A round robot vacuum parks nose-first at this charging dock, which stands against a wall; 60,000 a year. From the parked robot's centre at floor level, with y toward the dock, its nose ends at y 178.5 and its underside there is 13 mm up; its caster sweeps 21 mm round y 141 and arrives along x 0, and its charging pads lie at x ±40, y 132, 12.6 up, where sprung contacts 8 mm wide must reach them. The body also houses a 76 × 27 mm board with three infrared lamps that must shine left, ahead and right as separate beams, a dark window 1.4 mm thick round its front, a lid, a bottom plate, and a socket with a slide-in flange of 12 × 21 × 1.9 mm in its right side. The robot may push with 15 N.

One ABS moulding forms both a tower for the electronics and an apron that brings the contacts under the robot.

The tower is 135 mm wide, 51 mm deep and 94.5 mm high at its seam. A shelf 28 mm up divides it: the board's room opens upward, the wiring's room downward, so the mould needs a slide only for the socket's opening.

The apron reaches 100 mm forward and stays well below the robot. A slot 42 mm wide lets the caster roll on the floor, so the robot doesn't tilt and the pads keep their height. Slots over the contacts let them spring up.

Ribs part the lamps' light. The middle beam leaves through a slit about 1.7 mm wide at the lamps and 14.5 mm long, which holds it to some 7° either side. The front is set back 1.4 mm, so the window lies flush. The socket's flange slides up a groove from below, and the bottom plate keeps it there. The body is light, so the wall takes the push.

The model, in build123d:

```python
"""Dock body."""

from math import radians, tan
from build123d import *

DRAFT = 0.6
WALL = 2.0
THIN = 1.8
ROOT_R, CORNER_R = WALL / 2, 1.5  # inside corners: where a wall stands on a floor, and where two walls meet
PILOT, SMALL_PILOT = 2.3, 1.75  # for ST2.9 and ST2.2 thread-forming screws
BOSS, SMALL_BOSS = 6.3, 5.0
SIDES = (1, -1)
CASTER_Y = 141
PAD_X = 40
PAD_Y = 132
DOCK_HALF = 67.5
DOCK_Y = (178.7, 229.5)
DOCK_CORNER = 18
APRON_Y, DOCK_FOOT = 78, 1
DOCK_SEAM_Z, DOCK_WINDOW_Z, DOCK_WINDOW_Y = 94.5, 13, 203
DOCK_WALL, DOCK_WINDOW_T = 2.6, 1.4
DOCK_SHELF_Z, DOCK_BOARD_Z = 28, 38
JACK_Y, JACK_Z, JACK_OVAL = 210, 15.5, (19, 10)
JACK_FLANGE_X = (62.2, 64.1)
JACK_FLANGE = (12, 21)
BEAM_X, BAFFLE_Z, DOCK_WIRES_AT = 8, 54, (45, 213)
SOLE_Z = DOCK_FOOT + THIN
SOLE_SCREWS = [(s * 36, 216) for s in SIDES]
LEAF_PEG_Y, LEAF_T, LEAF_W = 166, 0.3, 8
DOCK_BOARD_SCREWS = [(s * 30, 208) for s in SIDES]
DOCK_LID_SCREWS, DOCK_TOWER_Z = [(s * 48, 196) for s in SIDES], 86
ALONG_X = Plane.YZ
CUT = Mode.SUBTRACT


def box(x0, x1, y0, y1, r=0):
    with BuildSketch() as s, Locations(((x0 + x1) / 2, (y0 + y1) / 2)):
        RectangleRounded(abs(x1 - x0), abs(y1 - y0), r) if r else Rectangle(abs(x1 - x0), abs(y1 - y0))
    return s.sketch


def disc(d, *places):
    with BuildSketch() as s, Locations(*(places or [(0, 0)])):
        Circle(d / 2)
    return s.sketch


def oval(length, width, at=(0, 0), angle=0):
    with BuildSketch() as s, Locations(at):
        SlotOverall(length, width, rotation=angle)
    return s.sketch


def square(width, corner, at=(0, 0)):
    return box(at[0] - width / 2, at[0] + width / 2, at[1] - width / 2, at[1] + width / 2, corner)


def polygon(*points):
    area = sum(a[0] * b[1] - a[1] * b[0] for a, b in zip(points, points[1:] + points[:1]))
    with BuildSketch() as s:
        Polygon(*(points if area > 0 else points[::-1]), align=None)
    return s.sketch


def prism(outline, start, end, draft=DRAFT, on=Plane.XY):
    """An outline drawn from start to end, narrowing by the draft on its way."""
    solids = []
    for face in outline.faces():
        solid = Solid.extrude(face.moved(Pos(0, 0, start)), (0, 0, end - start))
        if draft:
            walls = [f for f in solid.faces() if abs(f.normal_at().Z) < 0.5]
            solid = solid.draft(walls, Plane((0, 0, start), z_dir=(0, 0, end - start)), draft)
        solids.append(solid.moved(on.location))
    return Part(solids)


def pad(outline, start, end, draft=DRAFT, on=Plane.XY, mode=Mode.ADD):
    add(prism(outline, start, end, draft, on), mode=mode)


def pocket(outline, mouth, floor, draft=DRAFT, on=Plane.XY):
    pad(outline, mouth, floor, draft, on, CUT)


def rounded(room, mouth):
    """A pocket's room with its corners rounded: first those that run up to its mouth, which lies at this height, then those of its floor."""
    def ends_in_mouth(edge):
        return sum(abs((edge @ t).Z - mouth) < 0.01 for t in (0, 1))

    solids = []
    for solid in room.solids():
        corners = [e for e in solid.edges() if ends_in_mouth(e) == 1 and kinked(solid, e)]
        solid = solid.fillet(CORNER_R, corners) if corners else solid
        solids.append(solid.fillet(ROOT_R, [e for e in solid.edges() if not ends_in_mouth(e) and kinked(solid, e)]))
    return Part(solids)


def kinked(solid, edge):
    """Whether two faces meet steeply at an edge."""
    normals = [face.normal_at(edge @ 0.5) for face in solid.faces() if edge in face.edges()]
    return normals[0].get_angle(normals[-1]) > 10


def roots(part, z, region):
    """A part's edges that lie at a height, within a region of the plan."""
    level = [e for e in part.edges() if all(abs((e @ t).Z - z) < 0.01 for t in (0, 0.5, 1))]
    return [e for e in level if all(any(face.is_inside(((e @ t).X, (e @ t).Y, 0)) for face in region.faces()) for t in (0, 0.5, 1))]


def basin(outline, mouth, floor, draft=DRAFT):
    """A pocket with rounded corners."""
    add(rounded(prism(outline, mouth, floor, draft), mouth), mode=CUT)


def turned(*profile, at=(0, 0), on=Plane.XY):
    """A profile of (radius, height) revolved about an upright through at."""
    solid = Solid.revolve(polygon(*profile).face().moved(Plane.XZ.location), 360, Axis.Z)
    return solid.moved(on.location * Pos(*at))


def pilots(d, places, mouth, floor, on=Plane.XY, draft=DRAFT):
    """Cored holes for screws, with a lead-in; d holds halfway down."""
    way, taper = 1 if floor > mouth else -1, (abs(floor - mouth) - 0.4) / 2 * tan(radians(draft))
    add([turned((0, mouth), (d / 2 + taper + 0.25, mouth), (d / 2 + taper, mouth + way * 0.4), (d / 2 - taper, floor), (0, floor), at=p, on=on) for p in places], mode=CUT)


def holes(d, places, start, end, on=Plane.XY):
    pocket(disc(d, *places), start, end, 0, on)


def between(z0, z1):
    return prism(square(600, 0), z0, z1, 0)


def both(shape):
    return [shape, shape.mirror(Plane.YZ)]


def tower_outline(inset=0):
    return box(-DOCK_HALF + inset, DOCK_HALF - inset, DOCK_Y[0] + inset, DOCK_Y[1] - inset, DOCK_CORNER - inset)


def tower(inset=0):
    return prism(tower_outline(inset), DOCK_FOOT, DOCK_SEAM_Z)


def apron(inset=0):
    """The wedge under the robot's nose, which sweeps up into the tower."""
    with BuildSketch() as side:
        with BuildLine():
            Polyline((DOCK_Y[0] + 25, DOCK_WINDOW_Z - 1 - inset), (DOCK_Y[0] + 25, -5), (APRON_Y - 5, -5), (APRON_Y - 5, 2.3 - inset), (162, 7.4 - inset))
            ThreePointArc((162, 7.4 - inset), (172, 8.9 - inset), (DOCK_Y[0] + 1, DOCK_WINDOW_Z - 1 - inset))
            Line((DOCK_Y[0] + 1, DOCK_WINDOW_Z - 1 - inset), (DOCK_Y[0] + 25, DOCK_WINDOW_Z - 1 - inset))
        make_face()
    plan = box(-DOCK_HALF + 0.1 + inset, DOCK_HALF - 0.1 - inset, APRON_Y + inset, 240, 16 - inset)
    edge = prism(plan, DOCK_FOOT, 3.6 - inset / 2, DRAFT) + prism(box(-DOCK_HALF + 0.2 + inset, DOCK_HALF - 0.2 - inset, APRON_Y - 40, 260), 3.6 - inset / 2, 14, 35)
    return prism(side.sketch, -70, 70, 0, ALONG_X) & edge & prism(plan, DOCK_FOOT, 14)


def dock_window_form():
    front = box(-80, DOCK_WINDOW_Y, DOCK_WINDOW_Z, 120, 6) & polygon((0, 0), (DOCK_WINDOW_Y - 1, 0), (DOCK_WINDOW_Y + 0.2, 110), (0, 110))
    return prism(front, -80, 80, 0, ALONG_X) - tower(DOCK_WINDOW_T)


SOLE_Y = 120


def sole_outline(inset=0):
    return (tower_outline(DOCK_WALL + inset) + box(-DOCK_HALF + DOCK_WALL + inset, DOCK_HALF - DOCK_WALL - inset, SOLE_Y + inset, DOCK_Y[0] + DOCK_CORNER + 2)) - caster_slot(THIN + inset)


def caster_slot(grow=0):
    return oval(2 * (CASTER_Y + 21 + grow), 42 + 2 * grow, angle=90)


def jack_slot():
    """The socket's flange slides up it from below."""
    (inner, outer), (width, height) = JACK_FLANGE_X, JACK_FLANGE
    outline = box(inner - 0.05, outer + 0.05, JACK_Y - width / 2 - 0.1, JACK_Y + width / 2 + 0.1) + box(inner - 4, inner, JACK_Y - 4.6, JACK_Y + 4.6)
    return prism(outline, JACK_Z + height / 2 + 0.1, JACK_Z - height / 2, -DRAFT)


def dock_hollows():
    """What is formed from below: the room under the shelf and the apron, and the sole's seat."""
    return [rounded(tower(DOCK_WALL) & between(0, DOCK_SHELF_Z), DOCK_FOOT), apron(THIN) & prism(sole_outline(), DOCK_FOOT, 14), prism(sole_outline(), DOCK_FOOT, SOLE_Z)]


def dock_screw_wells():
    return prism(disc(7, *DOCK_LID_SCREWS), DOCK_TOWER_Z - WALL, DOCK_SHELF_Z - 1, -DRAFT)


def sole_boss_hollows():
    return prism(disc(3.6, *SOLE_SCREWS), DOCK_SHELF_Z + THIN, SOLE_Z + 13.6)


leaves = [(s * PAD_X, LEAF_PEG_Y) for s in SIDES]
with BuildPart() as p:
    add([tower(), apron()])
    add(dock_window_form() & between(DOCK_WINDOW_Z, 100), mode=CUT)
    add(dock_hollows(), mode=CUT)
    pocket(caster_slot(), 14, DOCK_FOOT)
    basin(tower_outline(DOCK_WALL + 0.9), DOCK_SEAM_Z, DOCK_SHELF_Z + THIN)
    pocket(box(-24, 24, 170, 190), DOCK_SEAM_Z, DOCK_BOARD_Z)  # the beacon looks out here
    slit = box(0.7, 2.4, 181, 195.5)  # ribs that part the beacon into a narrow middle beam and one to each side
    shade = polygon((BEAM_X - 1.6, 181), (BEAM_X + 0.1, 181), (BEAM_X - 2, 195.5), (BEAM_X - 3.7, 195.5))
    add([rib for outline in (slit, shade) for rib in both(prism(outline, DOCK_SHELF_Z + 1, BAFFLE_Z))])
    channel = box(JACK_FLANGE_X[0] - 2, DOCK_HALF, JACK_Y - JACK_FLANGE[0] / 2 - 2, JACK_Y + JACK_FLANGE[0] / 2 + 2)
    add(prism(channel, DOCK_SHELF_Z + 0.5, JACK_Z - JACK_FLANGE[1] / 2) & tower(DOCK_WINDOW_T + 0.4))
    add(jack_slot(), mode=CUT)
    pocket(oval(*JACK_OVAL, (JACK_Y, JACK_Z), 90), JACK_FLANGE_X[1], 70, 0, ALONG_X)
    # Bosses, the wires' hole and the contacts' slots
    pad(disc(BOSS + 0.5, *SOLE_SCREWS), DOCK_SHELF_Z + 0.5, SOLE_Z + 2.6)
    pilots(PILOT, SOLE_SCREWS, SOLE_Z + 2.6, SOLE_Z + 12)
    add(sole_boss_hollows(), mode=CUT)
    pad(disc(SMALL_BOSS + 0.2, *DOCK_BOARD_SCREWS), DOCK_SHELF_Z + 1, DOCK_BOARD_Z)
    pilots(SMALL_PILOT, DOCK_BOARD_SCREWS, DOCK_BOARD_Z, DOCK_SHELF_Z + THIN)
    pad(disc(10.4, *DOCK_LID_SCREWS), DOCK_TOWER_Z, DOCK_SHELF_Z + 1, -DRAFT)
    fillet(roots(p.part, DOCK_SHELF_Z + THIN, disc(13, *DOCK_LID_SCREWS)), ROOT_R)
    add(dock_screw_wells(), mode=CUT)
    holes(3.2, DOCK_LID_SCREWS, DOCK_TOWER_Z - WALL, DOCK_TOWER_Z)
    pocket(oval(14, 7, DOCK_WIRES_AT, 90), DOCK_SHELF_Z + THIN, DOCK_SHELF_Z, 0)
    pad(disc(SMALL_BOSS + 1, *leaves), 7, SOLE_Z + LEAF_T)
    pad(disc(2, *leaves), SOLE_Z + LEAF_T, DOCK_FOOT + 0.3, 0)
    add(both(prism(box(PAD_X - LEAF_W / 2 - 0.6, PAD_X + LEAF_W / 2 + 0.6, PAD_Y - 9, PAD_Y + 17), 10, 3, 0)), mode=CUT)

result = p.part
```
